- The removable back of a drive housing; it carries the sockets and the control board, and cables tug at it.
- Positions are x, y from the motor's axis. Housing rim: x -58 to 31, y ±39, corners R4.5, with a foam gasket on it.
- Four M3 screws at x -53.2 and 26.2, y ±34.2.
- Four M12 ports at x -8.5 and 16.5, y ±21, each with a flat 5.3 mm from its centre towards +x. They are soldered to the board.
- Press-in board supports, 4.2 mm: (-44, ±26.5), (22, ±7.5). Earth nut, the same size: (-35, 0).
- Press-in 3 mm guide pins: (-22, ±34.2). Light pipes, 3 mm: x -5, 1, 7 and 13, y 9.
- 2,500 a year.

Everything here lies in one plane, so the plate is flat 5052 sheet, laser-cut outside. The holes are milled in one set-up, because ports that are soldered to a board must match it closely.

At 3 mm the sheet grips the press-in parts over a useful length and stays stiff between its four corner screws when a cable is pulled.

The outline is 87.8 x 76.8 mm, 0.6 mm inside the rim all round, so a small mismatch doesn't leave an edge standing out to catch.

Port holes are 12.2 mm with a flat at 5.4 mm. The flat stops a port from turning while its nut or a cable is tightened, which would otherwise load the solder joints. Screw holes are 3.4 mm. The metal stays bare, so that the earth screw makes contact.

CAD program (CadQuery, mm):

```python
"""Rear plate."""

import cadquery as cq

CLEAR = {2: 2.2, 2.5: 2.7, 3: 3.4}
PLATE_T = 3
BOX_LEFT = -58
BOX_RIGHT = 31
BOX_W = 78
BOX_R = 4.5
CORNER_IN = 4.8
PLATE_M = 3
CORNERS = [(x, y * (BOX_W / 2 - CORNER_IN)) for x in (BOX_LEFT + CORNER_IN, BOX_RIGHT - CORNER_IN) for y in (-1, 1)]
GUIDES = [(-22, y * (BOX_W / 2 - CORNER_IN)) for y in (-1, 1)]
GUIDE_D = 3
PLATE_INSET = 0.6
POWER_AT, IO_AT, BUS_AT = (-8.5, -21), (16.5, -21), [(-8.5, 21), (16.5, 21)]
PORTS = [POWER_AT, IO_AT, *BUS_AT]
PORT_HOLE = 12.2
PORT_FLAT = 5.4
LAMPS = [(4 + 6 * (k - 1.5), 9) for k in range(4)]
LAMP_D = 3
STANDOFFS = [(-44, -26.5), (-44, 26.5), (22, -7.5), (22, 7.5)]
STANDOFF_D = 4.2
EARTH_AT = (-35, 0)


def rim_plate(inset):
    return (
        cq.Workplane("XY")
        .box(BOX_RIGHT - BOX_LEFT - 2 * inset, BOX_W - 2 * inset, PLATE_T, centered=(True, True, False))
        .edges("|Z")
        .fillet(BOX_R - inset)
        .translate(((BOX_LEFT + BOX_RIGHT) / 2, 0, 0))
    )


def keyed_cutter(at, diameter, flat):
    r = diameter / 2
    h = (r**2 - flat**2) ** 0.5
    x, y = at
    return (
        cq.Workplane("XY")
        .moveTo(x + flat, y + h)
        .threePointArc((x - r, y), (x + flat, y - h))
        .close()
        .extrude(PLATE_T)
    )


plate = rim_plate(PLATE_INSET)
for port in PORTS:
    plate = plate.cut(keyed_cutter(port, PORT_HOLE, PORT_FLAT))
for points, d in ((CORNERS, CLEAR[PLATE_M]), ([*STANDOFFS, EARTH_AT], STANDOFF_D), (GUIDES, GUIDE_D), (LAMPS, LAMP_D)):
    plate = plate.faces(">Z").workplane(origin=(0, 0, PLATE_T)).pushPoints(points).hole(d)

result = plate
```
